- The blade and bow of a key for a disc cylinder. A plastic grip is moulded on its bow, and reaches 1.8 mm beyond it all round.
- Datum: the tip, fully inserted.
- Eight discs, each 0.8 mm thick, follow at a pitch of 1.4 mm; the first begins 0.8 mm from the tip. Their keyways are 3.2 mm wide and 7.2 mm long, with rounded ends and a 4 mm round eye in the middle.
- From the tip, the key must idle for 0, 54, 18, 72, 36, 54, 18 and 0° before it takes each disc along. It turns anticlockwise, seen from the bow.
- Two sprung shutters meet over the keyhole, in a vee 3.2 mm wide and 2.2 mm deep, and the tip has to part them.
- The lock's outer face is 22.6 mm from the tip; grip and fingers must clear it.
- Torque: up to 1.5 N m.
- Carried in pockets, used in the wet.
- 100,000 a year. Each lock has a code of its own; the angles above are one lock's.

Nickel silver doesn't rust and mills cleanly. The blank is stamped from 3 mm strip with a 6 mm blade, whose diagonal of 6.7 mm fits inside the 7.2 mm keyway.

An idle angle is made by milling off two opposite corners of the blade at that angle. The discs with 0° need no cut. As the key idles, what the 72° cut leaves is up to 3.7 mm across the slot, and turns in the keyway's 4 mm eye. Each cut is 1.5 mm wide for a disc of 0.8 mm, so it has 0.35 mm to spare on either side.

The 72° cut is the weak spot. It leaves about 3 x 3 mm, and 1.5 N m gives 1,500 / (0.208 x 27) = 270 MPa in torsion. That is close enough to the metal's limit to need a test.

The tip is bevelled by 0.8 mm on both faces to wedge the shutters apart. The blade is 27 mm long, which puts the bow 4.4 mm outside the lock; the grip, 1.8 mm nearer, clears it by 2.6 mm. The bow is 19 x 18 mm, with a 7 mm hole that the grip's plastic flows through.

CAD program (CadQuery, mm):

```python
"""Key. Each cut takes off two opposite corners, so that the key turns by its angle before it meets the disc."""

import cadquery as cq

DISC_T = 0.8
SPACER_T = 0.6
CODE = (0, 3, 1, 4, 2, 3, 1, 0)
CODE_STEP = 18
DISC_PITCH = DISC_T + SPACER_T
BLADE_W, BLADE_T, BLADE_L, BLADE_LEAD, CUT_W = 6, 3, 27, 0.8, 1.5  # each cut is centred on its disc
BOW_W, BOW_L, BOW_HOLE, BOW_HOLE_AT = 19, 18, 7, 37
KEY_CUTS = [(BLADE_LEAD + k * DISC_PITCH + (DISC_T - CUT_W) / 2, cut * CODE_STEP) for k, cut in enumerate(CODE) if cut]  # start from the tip, angle


def key_blank():
    """Blade and bow along +z, from the tip."""
    side = [(BLADE_W / 2, 0, BLADE_W / 4), (BLADE_W / 2, BLADE_L, BLADE_W / 3), (BOW_W / 2, BLADE_L, BOW_W / 5), (BOW_W / 2, BLADE_L + BOW_L, BOW_W / 3)]
    corners = [(x, z) for x, z, _ in side] + [(-x, z) for x, z, _ in side[::-1]]
    blank = (
        cq.Workplane("XZ")
        .polyline(corners).close()
        .moveTo(0, BOW_HOLE_AT).circle(BOW_HOLE / 2)
        .extrude(BLADE_T / 2, both=True)
    )
    for x, z, r in side:
        blank = (
            blank.edges("|Y")
            .filter(lambda e: abs(abs(e.Center().x) - x) < 1e-3 and abs(e.Center().z - z) < 1e-3)
            .fillet(r)
        )
    return blank


key = key_blank()
for z, angle in KEY_CUTS:
    core = (
        cq.Workplane("XY", origin=(0, 0, z))
        .box(3 * BLADE_W, BLADE_T, CUT_W, centered=(True, True, False))
        .rotate((0, 0, 0), (0, 0, 1), -angle)
    )
    key = key.cut(cq.Workplane("XY", origin=(0, 0, z)).circle(BLADE_W).extrude(CUT_W).cut(core))

tip = (
    cq.Workplane("YZ")
    .pushPoints([(-BLADE_T / 2, 0), (BLADE_T / 2, 0)])
    .polygon(4, 2 * BLADE_LEAD)
    .extrude(BLADE_W, both=True)
)

result = key.cut(tip)
```
